Each drive wheel of an indoor robot sits on an arm that a coil spring presses down. A piece is needed between arm and spring, which also ends the arm's upward swing. Heights are from the arm's flat back.

- Arm: 25 mm wide, with an 8 mm drilled hole, 12 mm deep to its point, on the spring's axis. The arm's pivot is 190 mm away.
- Spring: 30 mm outside, 3.2 mm wire, 230 N at rest. It must stay centred as the arm tilts.
- A 20 mm polyurethane buffer hangs inside the spring, its face at 41 mm. The arm should swing freely for 2° and be stopped at about 3°.
- Worst blow on the buffer: about 1.5 kN.
- Dry, dusty, no lubrication.
- 300 a year.

One turned piece can locate the spring and strike the buffer. Acetal suits it: it slides on steel without grease, and it turns from rod in one clamping, with only the peg left for a second.

The peg is 8.08 mm in the 8 mm hole, a light press that needs no screw. A 30 mm flange, 3 mm thick, takes the spring's end coil.

Above it a 22 mm guide fits the spring's 23.6 mm bore with 0.8 mm a side. It is only 7.5 mm high, then tapers to a 17 mm post, so the coils have 3.3 mm of room where the spring tilts.

The post ends at 33 mm, 8 mm short of the buffer. At the tip's far edge, 198 mm from the pivot, that gives 8 / 198, or 2.3° of free swing. At its chamfered tip, 16 mm across, 1.5 kN makes 7.5 MPa.

CAD program (build123d, mm):

```python
"""Spring seat. Pressed into the arm's back, it guides the spring and meets the upper buffer."""

from build123d import *

SPRING_D = 30
SPRING_SEAT_T, SPRING_GUIDE_D, SPRING_GUIDE_L, PEG_D, PEG_L, PEG_OVER = 3, 22, 7.5, 8, 8, 0.08
STRIKER_D, STRIKER_L = 17, 30  # the seat's post, which reaches up inside the spring toward the upper buffer
EDGE = 0.5
GUIDE_TOP, STRIKER_TOP = SPRING_SEAT_T + SPRING_GUIDE_L, SPRING_SEAT_T + STRIKER_L
PEG_PROFILE = [(PEG_D - 1, -PEG_L), (PEG_D + PEG_OVER, 1 - PEG_L), (PEG_D + PEG_OVER, 0), (SPRING_D, 0)]
GUIDE_PROFILE = [(SPRING_D, SPRING_SEAT_T), (SPRING_GUIDE_D, SPRING_SEAT_T), (SPRING_GUIDE_D, GUIDE_TOP), (STRIKER_D, GUIDE_TOP + SPRING_GUIDE_D - STRIKER_D),
                 (STRIKER_D, STRIKER_TOP - EDGE), (STRIKER_D - 2 * EDGE, STRIKER_TOP)]
profile = [(0, -PEG_L), *PEG_PROFILE, *GUIDE_PROFILE, (0, STRIKER_TOP)]

with BuildPart() as solid:
    with BuildSketch(Plane.XZ):
        Polygon(*[(d / 2, z) for d, z in profile], align=None)
    revolve(axis=Axis.Z)

result = solid.part
```
